- A plate tray drives out through a sprung door. This part, on the tray's left side, tips the door open and holds it down until the tray is back.
- Datum: the front M3 thread in the tray's side; y forward, z up, mm. The second thread is 127 behind. The tray's underside is at z = -4.5, its front edge at y = 5; its side ends 140 behind.
- Door: hinged on a level axis at z = -11.5, its top edge 34.5 above the axis, its inner face 4.5 ahead of it. It tips outward.
- Travel: while reading, the thread comes to 38 behind the shut door's inner face, and the door must stay shut. Fully out, it is 148 ahead.
- The passage behind the door is open from z = -8 to 20.
- While reading, the tray's front also runs under the measuring head, whose heater plate comes down to z = 13.5 at the lowest.
- The door pushes back with up to 2 N, sliding, on every load and unload.
- Yearly need: 200.

The door rubs along this part on every cycle with up to 2 N, so it is a ski of 4 mm acetal, which slides on metal without grease. It is a flat profile, cut from sheet, with two 3.4 mm holes.

The tip stands 27 mm ahead of the front screw, so it meets the door 22 mm before the tray does. During reading it still stays 11 mm clear of the shut door. It touches the door about 20 mm above the hinge axis, where a small push is enough to tip it. From there the underside slopes down 12 mm over 23 mm and presses the door down.

The long underside lies 1 mm below the tray, so the door's edge runs on plastic and never on the tray. It reaches 139 mm behind the front screw; with the tray fully out it still covers the lowered door's edge by about 20 mm. The highest point is 11.5 mm above the screw, well inside the passage and 2 mm under the heater plate at its lowest.

The model, in CadQuery:

```python
"""Door cam. A ski that tips the door open and holds it down.

Seen from the side: x runs back, y up. The origin lies 50 behind the front screw, level with the tray's underside.
"""

import cadquery as cq

CAM_BOLTS = [(-50, 4.5), (77, 4.5)]
CAM_T = 4
CLEAR = {3: 3.4, 4: 4.5, 5: 5.5, 6: 6.6, 8: 8.4}

cam = (
    cq.Workplane("XY")
    .polyline([(-77, 16), (-77, 11), (-54, -1), (89, -1), (89, 9.5), (-55, 9.5), (-68, 16)])
    .close()
    .extrude(CAM_T)
    .edges("|Z")
    .fillet(2)
    .faces(">Z")
    .workplane(origin=(0, 0, 0))
    .pushPoints(CAM_BOLTS)
    .hole(CLEAR[3])
)

result = cam
```
